When a slide overruns, a polyurethane buffer 15 mm in diameter must strike something solid. That is this part. Six per machine, 600 a year. It sits on a flat mount, and the buffer's axis runs parallel to that mount, 8.5 mm above it. The blow is up to 1.3 kN, end-on, and rare. Two M4 countersunk screws come up through the mount, 11 mm apart along the line of the blow; 7 to 10 mm of each stands out of it. On four of the six places a cover lies 17 mm above the mount. The machine works indoors, near open guide rails, so nothing may flake or rust.

The blow is the only load, and a plain block meets it. I mill it from 6061 aluminium, tap it and anodise it.

It is 15 mm wide, like the buffer, and 16 mm high. The buffer's face reaches from 1 to 16 mm above the mount, so it lands wholly on the block, and 1 mm stays free under the cover.

The length of 22 mm is there against tipping. 1,300 N at 8.5 mm gives 11 N m; the screw nearer the buffer stands 16.5 mm from the far edge, so even alone it would carry about 670 N, which an M4 screw takes easily. Both M4 threads go right through, so 7 or 10 mm of screw fits without a blind hole to bottom in. The block is symmetrical and cannot be fitted the wrong way round.

CAD program (build123d, mm):

```python
"""Anvil."""

from build123d import *

def grid(first, second):
    return [(a, b) for a in first for b in second]


def about(half, middle=0):
    return middle - half, middle + half


ANVIL, ANVIL_HOLES = (15, 22, 16), grid((0,), about(5.5))  # what the buffer meets


def way(side):
    """The unit vector of "+X", "-Y" and so on."""
    return tuple(int(side[0] + "1") * (axis == side[1]) for axis in "XYZ")


def on(side, level, spots=((0, 0),)):
    """Places on the face at that level which looks toward side; spots give the other two coordinates, in x, y, z order."""
    k = "XYZ".index(side[1])
    return [Plane((*spot[:k], level, *spot[k:]), x_dir=way("+Y" if k == 0 else "+X"), z_dir=way(side)).location for spot in spots]


def block(x, y, z, mode=Mode.ADD):
    """A box between two values on each axis."""
    with Locations((min(x), min(y), min(z))):
        Box(*(max(span) - min(span) for span in (x, y, z)), align=Align.MIN, mode=mode)


def drill(places, d, depth):
    with Locations(*places):
        Cylinder(d / 2, depth, align=(Align.CENTER, Align.CENTER, Align.MAX), mode=Mode.SUBTRACT)


width, length, height = ANVIL
with BuildPart() as anvil:
    block(about(width / 2), about(length / 2), (0, height))
    drill(on("-Z", 0, ANVIL_HOLES), 4, height)

result = anvil.part
```
